- Tool seat at the lower end of a SCARA robot's quill. Height 0 is the face that the tool bolts to.
- Quill: 18 mm h7, hollow. It stands 3 mm below the face, as the tool's pilot. A conical dimple in it, 37 mm above the face, fixes height and angle.
- Tools bring three M4 screws on a 29 mm circle, 90° apart, and a 3 mm pin on the same circle, 22.5° from an outer screw towards the middle one.
- At the top of the stroke the seat rises into a guard through a 43 mm opening, and has 57 mm above the face before it meets the quill's nut.
- Loads: 5 kg tool and part, 150 N upward, 9 N m of twist.
- Users swap tools often, in a dry hall.
- One per robot, 500 a year.

The quill has no flange, so the seat clamps on it: a collar of 40 mm diameter and 43 mm height, slit 1.5 mm wide on one side. Three M4 screws close the slit. At 3 kN each they hold roughly 0.15 × 2 × 9 kN × 9 mm = 24 N m, less what bending the collar costs, against 9 N m. An M5 cone-point screw in the quill's dimple sets height and angle, and backs up the clamp.

Four corners are milled away, which leaves a cross. This gives the clamp screws flat seats and keeps their heads within a radius of 20.7 mm, 0.8 mm inside the guard's opening.

The slit takes the fourth place on the 29 mm circle; the tool's three threads, 8 mm deep, take the others.

Steel suits threads that are used at every tool change. 11SMnPb30 turns and taps quickly but rusts, so it is nickel plated.

The part in OpenSCAD (millimetres):

```openscad
// Tool collar.

$fn = 96;

PITCH = 0.7;  // M4
CLEAR = 4.5;  // M4
DRILL_POINT = 140;
LEAD_IN = 0.5;
REAM_STOCK = 0.2;

QUILL_D = 18;
TOOL_SET_Z = 37;
TOOL_SET_D = 5;
SLIT = 1.5;
TOOL_COLLAR_D = 40;
TOOL_COLLAR_H = 43;
TOOL_REBATE = [9.3, 8.5];
TOOL_SCREW_X = 13;
TOOL_SCREW_PITCH = 12;
TOOL_SCREW_D = 4;
TOOL_PCD = 29;  // three screws and a pin for the tool
TOOL_TAP_DEPTH = 8;
TOOL_PIN_D = 3;
TOOL_PIN_DEPTH = 6;

eps = 0.5;

// The turned ring, with a lead-in chamfer at each corner.
module ring(bore, d, height) {
    rotate_extrude()
        polygon([
            [bore / 2 + LEAD_IN, 0],
            [d / 2 - LEAD_IN, 0],
            [d / 2, LEAD_IN],
            [d / 2, height - LEAD_IN],
            [d / 2 - LEAD_IN, height],
            [bore / 2 + LEAD_IN, height],
            [bore / 2, height - LEAD_IN],
            [bore / 2, LEAD_IN]
        ]);
}

// A through hole along +y, from its mouth at the origin.
module cross_hole(d, depth) {
    rotate([-90, 0, 0])
        translate([0, 0, -eps])
            cylinder(d = d, h = depth + 2 * eps);
}

// A blind tapped or reamed hole going up, with its drilled core and point.
module blind_hole(d, depth, drill_d, drill_depth) {
    core = drill_d / 2;
    rotate_extrude()
        polygon([
            [0, -eps],
            [d / 2, -eps],
            [d / 2, depth],
            [core, depth],
            [core, drill_depth],
            [0, drill_depth + core / tan(DRILL_POINT / 2)]
        ]);
}

difference() {
    ring(QUILL_D, TOOL_COLLAR_D, TOOL_COLLAR_H);

    // Rebates at the four corners
    for (mx = [0, 1], my = [0, 1])
        mirror([mx, 0, 0])
            mirror([0, my, 0])
                translate([TOOL_REBATE[0], TOOL_REBATE[1], -eps])
                    cube([20, 20, TOOL_COLLAR_H + 2 * eps]);

    // Clamping slit
    translate([0, -SLIT / 2, -eps])
        cube([TOOL_COLLAR_D, SLIT, TOOL_COLLAR_H + 2 * eps]);

    // Clamp screws: clearance on one side of the slit, tapped on the other
    for (k = [-1, 0, 1])
        translate([TOOL_SCREW_X, 0, TOOL_COLLAR_H / 2 + k * TOOL_SCREW_PITCH]) {
            translate([0, -TOOL_REBATE[1], 0])
                cross_hole(CLEAR, TOOL_REBATE[1] - SLIT / 2);
            translate([0, SLIT / 2, 0])
                cross_hole(TOOL_SCREW_D, TOOL_REBATE[1] - SLIT / 2);
        }

    // Set screw
    translate([0, -TOOL_COLLAR_D / 2, TOOL_SET_Z])
        cross_hole(TOOL_SET_D, (TOOL_COLLAR_D - QUILL_D) / 2 + 0.5);

    // Face taps
    for (angle = [90, 180, 270])
        rotate([0, 0, angle])
            translate([TOOL_PCD / 2, 0, 0])
                blind_hole(TOOL_SCREW_D, TOOL_TAP_DEPTH,
                           TOOL_SCREW_D - PITCH, TOOL_TAP_DEPTH + ceil(3 * PITCH));

    // Pin hole
    rotate([0, 0, 112.5])
        translate([TOOL_PCD / 2, 0, 0])
            blind_hole(TOOL_PIN_D, TOOL_PIN_DEPTH,
                       TOOL_PIN_D - REAM_STOCK, TOOL_PIN_DEPTH + 0.6);
}
```
